- Job: carries the coil of a solenoid, insulates it, and holds the two joints between magnet wire and leads.
- Datum: the flat steel floor it stands on; heights count from there, on the axis.
- Winding: 576 turns in twelve layers of 48. The wire measures up to 0.959 mm over its enamel. Both ends leave at the top.
- Centred on a steel collar, 33.8 mm across and 2 mm high. Turned into place by a hole in the floor, 2.7 mm across and 2 mm deep, 26 mm from the axis, opposite the leads.
- A plunger up to 33 mm across slides inside.
- Round it: a steel bore of 62 mm, filled with resin up to 47 mm height. A bead of paste epoxy round the collar keeps the resin away from the plunger.
- Above it: a steel ring at 51.5 mm, with an opening 11.5 mm wide that starts 21.5 mm from the axis.
- Two solder cups, 2.2 mm across and 5 mm long, lie radially at 52 mm height, 3 mm apart, inner ends 23.5 mm from the axis. Their 1.6 mm leads may be pulled.
- Coil at up to 180 °C for long periods.
- 3,000 a year.

At 180 °C beside a coil, with thin walls and small details, a glass-filled PPS moulding is the sensible choice, and 3,000 a year pay for the mould.

Twelve layers of 0.959 mm need 11.5 mm of depth and 48 turns need 46 mm. The space runs from 37 to 60 mm across and is 48.4 mm long. The cheeks are 60.5 mm across, 0.75 mm clear of the steel bore. The bore starts at 34 mm on the collar and opens with 0.6° of draft to 35 mm, so the barrel is 1 to 1.5 mm thick and the plunger stays clear.

Two slides form the winding space, and the cheeks' inner faces are drafted for them. A 2.5 mm peg finds the floor's hole.

On the top cheek a 2 mm high cradle holds both cups in troughs. Its 1 mm outer wall stops them when a lead is pulled. Each wire end has its own 1.4 mm slot, and the start's runs down to the barrel, so no layer crosses that wire.

The troughs are 2.3 mm wide and 5.2 mm long. At the cups' own size, 2.2 by 5 mm, there would be no play, and a cup slightly over size wouldn't go in. The extra length is taken from the inner wall, which keeps 0.8 mm, so the outer wall still meets the cups' outer ends.

The part in build123d (millimetres):

```python
"""Bobbin. Its bore is narrowest where the steel collar ends, and drafted both ways from there; so are the cheeks' inner faces.
The start's slot runs down to the barrel, so that no layer crosses that wire."""

import math
from build123d import *

EDGE = 0.3  # broken edge
FLANGE_T = 6
RECESS_L = 1
PEG_D = 2.5
PEG_L = 1.5
PEG_R = 26
EXIT_Z = 51
POLE_COLLAR_L = 2
BOBBIN_L, BOBBIN_D, BOBBIN_BORE, CHEEK_T, BOBBIN_DRAFT = 51.2, 60.5, 34, 1.3, 0.6
WINDING_BORE = 37
SLOT_W = 1.4
SLOT_Y = 4.3
SPLICE_D = 2.2
SPLICE_L = 5
SPLICE_X = 23.5
SPLICE_EYE = 1
SPLICE_PLAY, SPLICE_END_PLAY = 0.1, 0.2  # a trough is so much wider and longer than its cup; the length comes off the inner wall
CRADLE_H, CRADLE_WALL = 2, 1  # holds both splices, the solder cups, on the top cheek; its outer wall takes a pull on the leads
LEAD_D = 1.6
LEAD_PITCH = 3  # in the cradle
COIL_AT = FLANGE_T - RECESS_L
EXIT_AT = FLANGE_T + EXIT_Z
WINDING_Z = CHEEK_T + (BOBBIN_D - WINDING_BORE) / 2 * math.tan(math.radians(BOBBIN_DRAFT))
SPLICE_Z, EYE_X = EXIT_AT - COIL_AT, SPLICE_X + SPLICE_EYE  # in the bobbin's frame


def half_section(*points):
    """Half of a turned piece's section, from (diameter, z) corners."""
    return Polygon(*[(d / 2, z) for d, z in points], align=None)


def corners(sketch, *points):
    """The corners of a half section at these (diameter, z)."""
    return [min(sketch.vertices(), key=lambda v: math.hypot(v.X - d / 2, v.Y - z)) for d, z in points]


foot = BOBBIN_BORE + 2 * POLE_COLLAR_L * math.tan(math.radians(BOBBIN_DRAFT))
mouth = BOBBIN_BORE + 2 * (BOBBIN_L - POLE_COLLAR_L) * math.tan(math.radians(BOBBIN_DRAFT))
top = BOBBIN_L - WINDING_Z
with BuildPart() as bobbin:
    with BuildSketch(Plane.XZ) as wall:
        half_section((foot, 0), (BOBBIN_D, 0), (BOBBIN_D, CHEEK_T), (WINDING_BORE, WINDING_Z), (WINDING_BORE, top),
                     (BOBBIN_D, BOBBIN_L - CHEEK_T), (BOBBIN_D, BOBBIN_L), (mouth, BOBBIN_L), (BOBBIN_BORE, POLE_COLLAR_L))
        fillet(corners(wall, (WINDING_BORE, WINDING_Z), (WINDING_BORE, top), (foot, 0), (mouth, BOBBIN_L)), EDGE)
    revolve(axis=Axis.Z)
    with BuildSketch():
        with Locations((-PEG_R, 0)):
            Circle(PEG_D / 2)
    extrude(amount=-PEG_L, taper=5)
    with BuildSketch(Plane.XY.offset(BOBBIN_L)):
        with Locations((SPLICE_X + SPLICE_L / 2, 0)):
            Rectangle(SPLICE_L + 2 * CRADLE_WALL, 2 * SLOT_Y - SLOT_W)
    extrude(amount=CRADLE_H)
    # Troughs for the splices, for the leads through the outer wall, and for the magnet wires through the side walls
    for width, start, length in ((SPLICE_D + SPLICE_PLAY, SPLICE_X - SPLICE_END_PLAY, SPLICE_L + SPLICE_END_PLAY),
                                 (LEAD_D, SPLICE_X + SPLICE_L, BOBBIN_D)):
        with BuildSketch(Plane.YZ.offset(start)):
            with Locations((0, SPLICE_Z + CRADLE_H / 2)), GridLocations(LEAD_PITCH, 0, 2, 1):
                SlotCenterToCenter(CRADLE_H, width, rotation=90)
        extrude(amount=length, mode=Mode.SUBTRACT)
    with BuildSketch(Plane.XY.offset(BOBBIN_L)):
        with Locations((EYE_X, 0)), GridLocations(0, LEAD_PITCH + SLOT_Y, 1, 2):
            Rectangle(SLOT_W, SLOT_Y)
    extrude(amount=CRADLE_H, mode=Mode.SUBTRACT)
    with BuildSketch(Plane.XY.offset(top - EDGE)):
        with Locations((0, SLOT_Y), (EYE_X - SLOT_W / 2, -SLOT_Y)):
            Rectangle(BOBBIN_D, SLOT_W, align=(Align.MIN, Align.CENTER))
        Circle(WINDING_BORE / 2, mode=Mode.SUBTRACT)
    extrude(amount=WINDING_Z + EDGE, mode=Mode.SUBTRACT)

result = bobbin.part
```
